Design the insulation between winding and iron for a 200 V, class B servo motor, later potted in epoxy.

The bonded lamination stack is 36 mm long, 36.95 mm outside and 19 mm in the bore. Its nine teeth are 3 mm wide; each slot runs from shoes at 10 to 10.5 mm radius out to 15.9 mm, and opens to the bore by 1.6 mm. A needle winds 92 turns of 0.28 mm wire on each tooth. An 18.4 mm rotor turns inside.

Behind the stack, within a 36 mm bore, eighteen 1 mm pins take the coils' ends. They stand 16.3 mm out along each tooth and 2.1 mm to either side of its middle. A ring board, 35.4 mm outside and 19.4 mm inside, rests 4.5 mm behind the stack. Ahead of the stack there is 1.5 mm at full width, then 5 mm in all within 33 mm diameter.

20,000 a year.

Nine loose slot liners and two end caps would mean eleven thin pieces per stator. Instead, one insulator in PA6 V0 is moulded onto the stack, which holds it and keeps it from shrinking. Class B calls for a heat-stabilised grade.

A 0.8 mm plate covers each end, and a skin joins them through every slot. Two mould cores form each slot and meet in the middle. With 0.5° of draft the skin is 0.6 mm at the ends and 0.76 mm at the middle; more would take room from the copper.

Over each tooth's ends a saddle rises 1.2 mm with edges rounded to 0.7 mm, so the wire doesn't bend round sharp iron. With a saddle only 3.7 mm wide, the plate's square edges would stand 0.3 mm outside its curve and take about 60° of the wire's 90° turn. So the saddle is 4.15 mm wide, close to the 4.2 mm of the tooth with its skins, and the plate is cut away beside it under the coil. Nearly the whole turn then lies on the 0.7 mm curve. Fences 0.9 mm thick keep the turns in place: 3.3 mm high inside, and 4 mm outside at the front, where the coil is thickest.

At the rear the outer fences become posts 6.4 mm wide, which take the pins 2.4 mm deep. The holes are 1.05 mm wide, so the pins are glued in. A narrow rest on each reaches 4.5 mm and carries the board.

CAD program (build123d, mm):

```python
"""Stator insulator."""

import math
from functools import cache
from build123d import *

WIDE_BORE = 37
DRAFT = 1
LONG_DRAFT = 0.5
TEETH, SHEETS, SHEET = 9, 72, 0.5
STACK = SHEETS * SHEET
STATOR_D, STATOR_BORE = WIDE_BORE - 0.05, 19  # bonded in the frame
TOOTH, TOOTH_TIP, TOOTH_NECK, TOOTH_ROOT, SLOT_MOUTH, SLOT_CORNER, SLOT_BACK = 3, 10, 10.5, 15.9, 1.6, 0.45, 3
SKIN_END, SKIN_CORNER, SKIN_SETBACK = 0.6, 0.3, 0.1  # the insulator lines each slot up to the shoes' tips, on which the mould's cores shut
SKIN = SKIN_END + STACK / 2 * math.tan(math.radians(LONG_DRAFT))  # at the stack's middle, by the cores' draft
GATE_SINK = 0.3
INSULATOR_D, INSULATOR_BORE, INSULATOR, FENCE, FENCE_HIGH, FENCE_WIDE = 35.4, 19.2, 0.8, 0.9, 3.3, 3.8
SADDLE, SADDLE_WIDE, SADDLE_EDGE = 1.2, 4.15, 0.7  # on each tooth's ends, for the wire to bend round
POST_LONG, POST_WIDE, REST_WIDE, REST_HIGH = 2, 6.4, 1.4, 4.5  # carry the pins and the board
PIN_D = 1
PIN_DEEP = 2.4
PIN_R = 16.3
PIN_APART = 4.2
COIL_FROM, COIL_TO, COIL_GAP = 11, TOOTH_ROOT - SKIN - 0.05, 0.45  # the wire, 0.281 at most with its enamel, fills 68%, and leaves a lane for a 0.8 mm needle
UP = (Align.CENTER, Align.CENTER, Align.MIN)
HALF_PITCH = 180 / TEETH
TOOTH_ANGLES = [90 - HALF_PITCH + k * 360 / TEETH for k in range(TEETH)]  # a slot lies toward +y, and no pins


def tan(degrees):
    return math.tan(math.radians(degrees))


def polar(radius, angle):
    return radius * math.cos(math.radians(angle)), radius * math.sin(math.radians(angle))


def turned(point, angle):
    (c, s), (x, y) = polar(1, angle), point
    return x * c - y * s, x * s + y * c


def outline(points, plane=Plane.XY):
    """A polygon through (x, y[, corner radius])."""
    with BuildSketch() as flat:
        Polygon(*[p[:2] for p in points], align=None)
        for p in points:
            if len(p) > 2:
                fillet(flat.vertices().sort_by_distance((p[0], p[1], 0))[0], p[2])
    return plane * flat.sketch


def slot_points():
    """The slot between two teeth, about +x."""
    half = [(STATOR_BORE / 2 - 1, -SLOT_MOUTH / 2), (TOOTH_TIP, -SLOT_MOUTH / 2), (*turned((TOOTH_NECK, TOOTH / 2), -HALF_PITCH), SLOT_CORNER), (*turned((TOOTH_ROOT, TOOTH / 2), -HALF_PITCH), SLOT_CORNER)]
    return [*half, (TOOTH_ROOT / polar(1, HALF_PITCH)[0], 0, SLOT_BACK), *[(p[0], -p[1], *p[2:]) for p in half[::-1]]]


def lamination_outline():
    with BuildSketch() as flat:
        Circle(STATOR_D / 2)
        Circle(STATOR_BORE / 2, mode=Mode.SUBTRACT)
        with PolarLocations(0, TEETH, start_angle=TOOTH_ANGLES[0] + HALF_PITCH):
            add(outline(slot_points()), mode=Mode.SUBTRACT)
    return flat.sketch


SHOE_TIP = turned((TOOTH_TIP, -SLOT_MOUTH / 2), HALF_PITCH)  # of a tooth along +x
SHOE_ANGLE = math.degrees(math.atan2(SHOE_TIP[1] - TOOTH / 2, TOOTH_NECK - SHOE_TIP[0]))


def winding_room_points(skin):
    """What the insulator leaves of the slot about +x, where its skin is so thick."""
    side, root, thinner = TOOTH / 2 + skin, TOOTH_ROOT - skin, SKIN - skin
    tip = [a + b for a, b in zip(SHOE_TIP, polar(SKIN_SETBACK + thinner, -SHOE_ANGLE))]
    lip = [a + b for a, b in zip(tip, polar(skin, 90 - SHOE_ANGLE))]
    corners = [(*turned((radius, side), -HALF_PITCH), SKIN_CORNER + thinner) for radius in (TOOTH_NECK + skin * tan(SHOE_ANGLE / 2), root)]
    half = [(STATOR_BORE / 2 - 1, turned(tip, -HALF_PITCH)[1]), turned(tip, -HALF_PITCH), turned(lip, -HALF_PITCH), *corners]
    return [*half, (root / polar(1, HALF_PITCH)[0], 0, SLOT_BACK - skin), *[(p[0], -p[1], *p[2:]) for p in half[::-1]]]


@cache
def winding_room():
    """Two cores form it, one from each end, and meet at the stack's middle."""
    reach = STACK / 2 + SADDLE
    with BuildPart() as room:
        for z in (-reach, 0, reach):
            with BuildSketch(Plane.XY.offset(z)):
                add(outline(winding_room_points(SKIN - abs(z) * tan(LONG_DRAFT))))
        loft(ruled=True)
    return room.part


@cache
def stator_stack():
    with BuildPart() as stack:
        extrude(lamination_outline(), amount=STACK / 2, both=True)
    return stack.part


def fence(inner, long, wide, high):
    """A wall that stands on a tooth along +x."""
    with BuildPart() as wall:
        for z in (INSULATOR, high):
            lean = 2 * (z - INSULATOR) * tan(DRAFT)
            with BuildSketch(Plane.XY.offset(z)):
                with Locations((inner + long / 2, 0)):
                    RectangleRounded(long - lean, wide - lean, 0.3)
        loft(ruled=True)
    return wall.part


PIN_PLACES = [turned((PIN_R, side * PIN_APART / 2), a) for a in TOOTH_ANGLES for side in (-1, 1)]  # start and end of each coil
INNER_FENCE, OUTER_FENCE = COIL_FROM - 0.2 - FENCE, TOOTH_ROOT - SKIN_END + 0.05


@cache
def make_stator_insulator():
    """Moulded onto the stack, about its middle: a plate on each end with the coils' fences, joined by the skins that line the slots."""
    front, rear = Pos(0, 0, STACK / 2), Rot(180, 0, 0) * Pos(0, 0, STACK / 2)
    inner_fence = fence(INNER_FENCE, FENCE, FENCE_WIDE, FENCE_HIGH)
    with BuildPart() as insulator:
        with BuildSketch():
            Circle(INSULATOR_D / 2)
            Circle(INSULATOR_BORE / 2, mode=Mode.SUBTRACT)
            with Locations((0, INSULATOR_D / 2 - GATE_SINK)):
                Rectangle(INSULATOR_D, 1, align=(Align.CENTER, Align.MIN), mode=Mode.SUBTRACT)
        extrude(amount=STACK / 2 + INSULATOR, both=True)
        with PolarLocations(0, TEETH, start_angle=TOOTH_ANGLES[0]):  # under the coils the plates make way for the saddles, so that square edges take only about 4 degrees of the wire's turn
            with Locations(*[(INNER_FENCE + FENCE, 0, side * (STACK / 2 + INSULATOR)) for side in (-1, 1)]):
                Box(TOOTH_ROOT - SKIN - INNER_FENCE - FENCE, SADDLE_WIDE + 1, SADDLE, align=(Align.MIN, Align.CENTER, Align.CENTER), mode=Mode.SUBTRACT)
        with BuildPart(mode=Mode.PRIVATE) as tooth:
            with BuildSketch(Plane.YZ.offset(INNER_FENCE + FENCE / 2)):
                RectangleRounded(SADDLE_WIDE, STACK + 2 * SADDLE, SADDLE_EDGE)
            extrude(amount=OUTER_FENCE - INNER_FENCE)
            with Locations(front):
                add([inner_fence, fence(OUTER_FENCE, FENCE, FENCE_WIDE, SADDLE + coil_build(COIL_TO))])
            with Locations(rear):
                add([inner_fence, fence(OUTER_FENCE, POST_LONG, POST_WIDE, FENCE_HIGH), fence(OUTER_FENCE + 0.25, POST_LONG - 0.5, REST_WIDE, REST_HIGH)])
        with PolarLocations(0, TEETH, start_angle=TOOTH_ANGLES[0]):
            add(tooth.part)
        add(stator_stack(), mode=Mode.SUBTRACT)
        with PolarLocations(0, TEETH, start_angle=TOOTH_ANGLES[0] + HALF_PITCH):
            add(winding_room(), mode=Mode.SUBTRACT)
        with Locations(*[(x, y, -STACK / 2 - FENCE_HIGH) for x, y in PIN_PLACES]):
            Cylinder(PIN_D / 2 + 0.025, PIN_DEEP, align=UP, mode=Mode.SUBTRACT)
    return insulator.part


def coil_build(radius):
    """How thick the winding lies on the tooth at that distance from the axis."""
    return radius * tan(HALF_PITCH) - COIL_GAP - TOOTH / 2 - SKIN


result = make_stator_insulator()
```
